This part closes the upper end of a small hydraulic damper in a prosthetic knee, guides and seals its 10 mm rod against oil at 155 bar, and stops the piston when the knee is straight, with a pull of 5.8 kN. Measured down from the cylinder's mouth, the 28 mm neck is threaded M24 × 1 for 9.5 mm and has a smooth 22 mm bore from 11 mm on, and the piston's rubber bumper, 15.5 mm across, must meet the part's inner face at 15.5 mm. Once the bumper has given 0.4 mm, the piston's metal rim, 18 mm inside and 20.5 mm outside, lands on the same face and takes the load. Nothing may stand more than 3 mm above the mouth or outside the neck's diameter, dust and water reach the rod from above, and 1,500 are needed a year.

The stop load is larger than the oil's: 15.5 MPa on the ring round the rod gives 4.7 kN, against 5.8 kN from the piston. So the part is screwed in, with 5.7 mm of M24 × 1 thread, until a 2 mm flange seats on the neck. The flange also fixes the inner face at 15.5 mm depth.

An O-ring below the thread seals in the smooth bore, so no oil reaches the thread. From inside out, the rod meets a 6 mm long lined bush, an O-ring behind a PTFE glide ring, and a wiper against dust. The bare metal between them is bored to 10.2 mm, clear of the rod.

Two 2 mm holes in the top take a pin spanner, so the top stays flat and low. It is turned from 7075, so that spigot, thread and bush seat run true in one chucking, and hard anodised.

CAD program (build123d, mm):

```python
"""Gland. z runs up from its inner face, which lies 15.5 mm below the cylinder's mouth; CYLINDER_TOP and GLAND_Z are heights above the damper's lower pivot."""

from build123d import *

RUN = 0.04
LEAD = 0.4  # lead-in chamfer
BORE = 22
ROD_D = 10
CYLINDER_D = 28
CYLINDER_TOP = 103.5
GLAND_D = 24
GLAND_Z = 88
GLAND_H = 17.5
GLAND_THREAD = (7.5, 13.2)
GLAND_SPANNER_R = 9.2
GLIDE_T = 1.1
ROD_SEAL_Z, GLAND_SEAL_Z, WIPER_D, WIPER_H, ROD_BUSH_D, ROD_BUSH_L = 8.3, 2.6, 14, 3, 12, 6
SIDES = (1, -1)
GLAND_HOLES = [Plane((side * GLAND_SPANNER_R, 0, GLAND_H)) for side in SIDES]


def outline(*corners):
    """A face through corners (x, y) or (x, y, chamfer); a bare number between two corners is the radius of an arc."""
    spots = [c for c in corners if isinstance(c, tuple)]
    path, radius, k = [], 0, 0
    for corner in corners:
        if not isinstance(corner, tuple):
            radius = corner
            continue
        here = Vector(*corner[:2])
        ends = [here + (Vector(*spots[j % len(spots)][:2]) - here).normalized() * corner[2] for j in (k - 1, k + 1)] if corner[2:] else [here]
        path += [(end, radius) for end in ends]
        radius, k = 0, k + 1
    with BuildSketch() as sketch:
        with BuildLine():
            for (a, _), (b, radius) in zip(path, path[1:] + path[:1]):
                RadiusArc(a, b, radius) if radius else Line(a, b)
        make_face()
    return sketch.face()


def section(*corners):
    """Half section of a round piece about z, through corners (diameter, z)."""
    return Plane.XZ * outline(*[(c[0] / 2, *c[1:]) if isinstance(c, tuple) else c for c in corners])


def band(inner, outer, start, end):
    """Half section of a plain ring, bore or groove."""
    return section((inner, start), (outer, start), (outer, end), (inner, end))


def seal_groove(d, z, cord, inside=False, glide=0):
    """Groove that squeezes an O-ring by a fifth against diameter d, or against a glide ring so thick that runs on d."""
    root = d + (1 if inside else -1) * (1.6 * cord + 2 * glide)
    return band(*sorted((root, d - 1 if inside else d + 1)), z - 0.7 * cord, z + 0.7 * cord)


land, wiper, flange, (start, end) = ROD_D + 0.2, GLAND_H - WIPER_H, CYLINDER_TOP - GLAND_Z, GLAND_THREAD
with BuildPart() as p:
    revolve(section((ROD_BUSH_D, 0, 0.3), (BORE - RUN, 0, 0.3), (BORE - RUN, start - 1), (GLAND_D, start), (GLAND_D, end), (GLAND_D - 1.5, end), (GLAND_D - 1.5, flange),
                    (CYLINDER_D, flange), (CYLINDER_D, GLAND_H, LEAD), (WIPER_D, GLAND_H, 0.3), (WIPER_D, wiper), (land, wiper), (land, ROD_BUSH_L), (ROD_BUSH_D, ROD_BUSH_L)))
    revolve(seal_groove(BORE, GLAND_SEAL_Z, 1.5), mode=Mode.SUBTRACT)
    revolve(seal_groove(ROD_D - RUN, ROD_SEAL_Z, 1.5, inside=True, glide=GLIDE_T), mode=Mode.SUBTRACT)
    with Locations(*GLAND_HOLES):  # for a pin spanner
        Hole(2 / 2, 2.5)

result = p.part
```
